- Covers the USB adapter of a laser scanner, under the plate that the scanner stands on. 200 a year.
- Datum: plate's underside on the scanner's axis; z down.
- The plate is a 4 mm steel disc of 111 mm with four 4.5 mm holes on a 76 mm circle, at 45°. The scanner above is 114 mm across, with M4 threads 10 mm deep.
- The same four M4 × 20 screws hold scanner and cover, driven from below before the plate goes onto the robot.
- Adapter: 36 × 30 × 24 mm, stuck down inside, in the middle.
- A 4.5 mm lead enters 25° off straight ahead, to the left as seen from the robot's front; a 4 mm lead leaves at the rear. Both already have their plugs on.
- The deck is 56 mm below the plate; keep 20 mm free for cables.
- Rain and spray may get in and must get out.

It is a cup with screw posts, side openings and a recess for each screw head. At 200 a year I print it in PA12 powder, which needs no mould and no draft, and dye it black.

The cup matches the scanner's 114 mm and has 2.5 mm walls. At 32 mm deep it holds the 24 mm adapter with 5.5 mm above it and leaves 24 mm over the deck.

Four posts of 14 mm stand on the screw circle and clear the adapter by about 8 mm. The screw heads go up inside them to a seat 9 mm below the rim. A 20 mm screw then passes 9 mm of post and 4 mm of plate, and enters the scanner by 7 mm, short of the thread's end.

Leads with plugs cannot be threaded through holes, so both openings are notches: 6 mm round, with a 4 mm slot up to the rim. A 4 mm hole in the floor drains it.

CAD program (CadQuery, mm):

```python
"""Scanner base. The origin is the brief's datum, but z runs up here, so the cup lies below z = 0; the robot's front is toward -y."""

import cadquery as cq

CLEAR = {3: 3.4, 4: 4.5, 5: 5.5, 6: 6.6, 8: 9}
SCANNER_D = 114
BASE_H, BASE_WALL, BASE_CHAMFER, BASE_LEAD_TURN, BASE_LEAD_Z = 32, 2.5, 4, -25, -11
SCANNER_PCD = 76
PAD_D = SCANNER_D - 3
BASE_SEAT = 9
LEAD_HOLE = 6


def turned(profile):
    """The body of a (radius, height) outline about z."""
    return cq.Workplane("XZ").polyline(profile).close().revolve(360, (0, 0), (0, 1))


inside, floor = SCANNER_D / 2 - BASE_WALL, BASE_WALL - BASE_H
cup = turned([
    (0, -BASE_H),
    (SCANNER_D / 2 - BASE_CHAMFER / 2, -BASE_H),
    (SCANNER_D / 2, BASE_CHAMFER - BASE_H),
    (SCANNER_D / 2, 0),
    (inside, 0),
    (inside, floor + BASE_CHAMFER / 2),
    (inside - BASE_CHAMFER / 2, floor),
    (0, floor),
])

# screw bosses
cup = (
    cup.copyWorkplane(cq.Workplane("XY"))
    .polarArray(SCANNER_PCD / 2, 45, 360, 4)
    .circle(7)
    .extrude(-(BASE_H - 1))
    .polarArray(SCANNER_PCD / 2, 45, 360, 4)
    .circle(CLEAR[4] / 2)
    .cutBlind(-BASE_H)
    .copyWorkplane(cq.Workplane("XY", origin=(0, 0, -BASE_SEAT)))
    .polarArray(SCANNER_PCD / 2, 45, 360, 4)
    .circle(4.5)
    .cutBlind(-BASE_H)
)

# drain
cup = cup.cut(cq.Workplane("XY").center(0, SCANNER_PCD / 2).circle(2).extrude(-BASE_H))

# notches for the scanner's lead and the USB lead
side = cq.Workplane("XZ").workplane(offset=PAD_D / 2 - 6)
notch = (
    side.center(0, BASE_LEAD_Z).circle(LEAD_HOLE / 2).extrude(12)
    .union(
        cq.Workplane("XZ")
        .workplane(offset=PAD_D / 2 - 6)
        .center(0, BASE_LEAD_Z / 2)
        .rect(LEAD_HOLE - 2, -BASE_LEAD_Z)
        .extrude(12)
    )
)
for turn in (BASE_LEAD_TURN, 180):
    cup = cup.cut(notch.rotate((0, 0, 0), (0, 0, 1), turn))

result = cup
```
